In an oil-filled robot wrist, this gear turns the tool drive through a right angle at 1:1, with up to 12 N m and 4,350 rpm. Along its axis from the crossing point, one double-row bearing (20 × 47 × 20.6 mm) sits from 53.4 to 74 mm, an oil seal for a 12 mm shaft runs at about 132 mm, a 14 mm bore surrounds the shaft from there to about 143 mm and an 18 mm bore from 153 mm on, and a splined sleeve (module 0.5, 20 teeth, 25°) slides over its end from 158 mm, with the next shaft beginning at 175 mm. The partner gear has the same head and goes in through a 43 mm bore, the mesh must be adjustable, and 400 are needed a year.

Gear, journal and shaft are one piece, because a joint would hardly fit inside a 14 mm bore. I turn it from 16MnCr5, mill the teeth, harden it and grind the journal and the seal's track on the stem. The track is plunge-ground, because spiral marks would pump oil past the lip.

Twenty teeth of module 2 give a 40 mm pitch circle, and the head is trimmed to 42 mm, as its partner's must be to pass the 43 mm bore. The teeth are about 6 mm long and carry 12 / 0.0178 = 670 N at their middle. After hardening, the gear is lapped with its partner to 0.12 mm of backlash, and the two stay a pair.

A shoulder stands 0.5 mm short of the bearing. Shims there and under the retaining ring move the gear along its axis to set the mesh.

The 12 mm stem carries the seal and ends at 174 mm in 20 mm of spline, small enough to pass the seal. A short cone behind it lifts the lip onto the stem. The weakest section is the 8.55 mm neck behind the spline: 12 N m gives 98 MPa there.

The splined end has a 60° centre hole for the tailstock, 4 mm wide with a 2 mm pilot, and 4.6 mm deep in all. In a plain 90° cone, 4 mm wide and 2 mm deep, a 60° centre would stand on its point; here it bears on its flank, and the pilot keeps its point free.

CAD program (CadQuery, mm):

```python
"""A6 pinion."""

import math
import cadquery as cq

LEAD = 0.5  # lead-in chamfer
CENTRE_HOLE, CENTRE_PILOT, CENTRE_DEEP = 4, 2, 4  # for the tailstock's 60 degree centre: width, pilot, and depth to where the pilot's point begins
SNUG = 0.01  # of the gears' bearing journals (k5)
SPLINE_MODULE, SPLINE_ANGLE, SPLINE_PLAY, SPLINE_TEETH = 0.5, 25, 0.02, 20
SPLINE_L, SPLINE_NECK, SPLINE_POINT = 20, 12, 2


def polar(r, angle):
    return r * math.cos(math.radians(angle)), r * math.sin(math.radians(angle))


BELT_FLOOR = 74
MODULE, TEETH, BACKLASH, GEAR_TOE, GEAR_BACK, GEAR_D, GEAR_NECK, SHIM = 2, 20, 0.12, 15.5, 23, 42, 25, 0.5
JOURNAL = 53.4
SEAL_LEAD = 2
GROOVE = 19, 1.3  # DIN 471


def spline_radii():
    """The inner, pitch and outer radius of a shaft's teeth."""
    return [SPLINE_MODULE * (SPLINE_TEETH / 2 + k) for k in (-1.25, 0, 1)]


def spline_flanks():
    """Three points on each flank, all the way round."""
    radii = spline_radii()

    def unwound(r):
        angle = math.acos(min(radii[1] * math.cos(math.radians(SPLINE_ANGLE)) / r, 1))
        return math.tan(angle) - angle

    half = (math.pi * SPLINE_MODULE / 2 - SPLINE_PLAY) / (2 * radii[1]) + unwound(radii[1])
    return [[polar(r, 360 * k / SPLINE_TEETH + s * math.degrees(half - unwound(r))) for r in radii[::-s]] for k in range(SPLINE_TEETH) for s in (-1, 1)]


CONE = MODULE * TEETH / math.sqrt(2)
TIP_ANGLE, ROOT_ANGLE = (math.pi / 4 + math.atan(k * MODULE / CONE) for k in (1, -1.25))
BASE_ANGLE = math.asin(math.sin(math.pi / 4) * math.cos(math.radians(20)))
GEAR_HEAD = [(GEAR_TOE * math.tan(TIP_ANGLE), GEAR_TOE), (GEAR_D / 2, GEAR_D / 2 / math.tan(TIP_ANGLE)), (GEAR_D / 2, MODULE * TEETH - GEAR_D / 2), (MODULE * TEETH - GEAR_BACK, GEAR_BACK)]
journal, low, high, length, tail, stem = 20, JOURNAL, BELT_FLOOR, 78, 12, 64


def tooth_gap():
    """Half a gap on the plane that touches the heel: (across, up) from the root, by the base cone and pitch cone, to over the tip."""
    def unwound(cone):
        cone = max(cone, BASE_ANGLE)
        return math.acos(math.cos(cone) / math.cos(BASE_ANGLE)) / math.sin(BASE_ANGLE) - math.acos(min(math.tan(BASE_ANGLE) / math.tan(cone), 1))

    points = []
    for cone in (ROOT_ANGLE, BASE_ANGLE, math.pi / 4, TIP_ANGLE + 0.01):
        turn = (math.pi / 2 + BACKLASH / 2 / MODULE) / TEETH + unwound(cone) - unwound(math.pi / 4)
        x, y, z = math.sin(cone) * math.cos(turn), math.sin(cone) * math.sin(turn), math.cos(cone)
        points.append((CONE * math.sqrt(2) * y / (x + z), CONE * (x - z) / (x + z)))
    return points


half, wires = tooth_gap(), []
for f in (0.62, 1.1):
    right, left = ([(s * u * f, v * f) for u, v in half] for s in (1, -1))
    reach = CONE * f / math.sqrt(2)
    wires.append(
        cq.Workplane(cq.Plane(origin=(reach, 0, reach), xDir=(0, -1, 0), normal=(1, 0, 1)))
        .moveTo(*left[0])
        .lineTo(*right[0])
        .lineTo(*right[1])
        .threePointArc(right[2], right[3])
        .lineTo(*left[3])
        .threePointArc(left[2], left[1])
        .close()
        .val()
    )
gap = cq.Solid.makeLoft(wires, True)

top, (root, width) = length + stem + SPLINE_L + SPLINE_NECK, GROOVE
slope = math.tan(math.radians(30))  # of the centre hole's cone, and of its drill's 120 degree point
r, shoulder = (journal + SNUG) / 2, low - SHIM
spline_root, _, spline_tip = spline_radii()
step = top - SPLINE_L - SPLINE_NECK

# From the back of the head to the end of the journal.
shank = [
    (GEAR_NECK / 2, GEAR_BACK),
    (GEAR_NECK / 2, shoulder),
    (r, shoulder),
    (r, length - LEAD),
    (journal / 2 - LEAD, length),
]
# The stem, a cone that leads a seal's lip up onto the shaft, the neck in which the hob runs out, and the blank of a pointed spline.
stem_end = [
    (tail / 2 + 3, length),
    (tail / 2, length + 3),
    (tail / 2, step - SEAL_LEAD),
    (spline_tip, step),
    (spline_root - 0.1, step),
    (spline_root - 0.1, top - SPLINE_L),
    (spline_tip, top - SPLINE_L),
    (spline_tip, top - SPLINE_POINT),
    (spline_root - 0.1, top),
]
tip = [
    (CENTRE_HOLE / 2, top),
    (CENTRE_PILOT / 2, top - (CENTRE_HOLE - CENTRE_PILOT) / 2 / slope),
    (CENTRE_PILOT / 2, top - CENTRE_DEEP),
    (0, top - CENTRE_DEEP - CENTRE_PILOT / 2 * slope),
]
piece = (
    cq.Workplane("XZ")
    .polyline([(0, GEAR_TOE), *GEAR_HEAD, *shank, *stem_end, *tip])
    .close()
    .revolve(360, (0, 0, 0), (0, 1, 0))
)

for k in range(TEETH):
    piece = piece.cut(gap.rotate(cq.Vector(0, 0, 0), cq.Vector(0, 0, 1), k * 360 / TEETH))

# retaining ring groove
piece = piece.cut(cq.Workplane("XY", origin=(0, 0, high + SHIM)).circle(16).circle(root / 2).extrude(width))

# the gaps of the spline
flanks = spline_flanks()
hob = cq.Workplane("XY", origin=(0, 0, top - SPLINE_L - 1)).circle(spline_tip + 0.5).moveTo(*flanks[-1][2])
for start, middle, end in flanks:
    hob = hob.lineTo(*start).threePointArc(middle, end)
piece = piece.cut(hob.close().extrude(SPLINE_L + 2))

result = piece
```
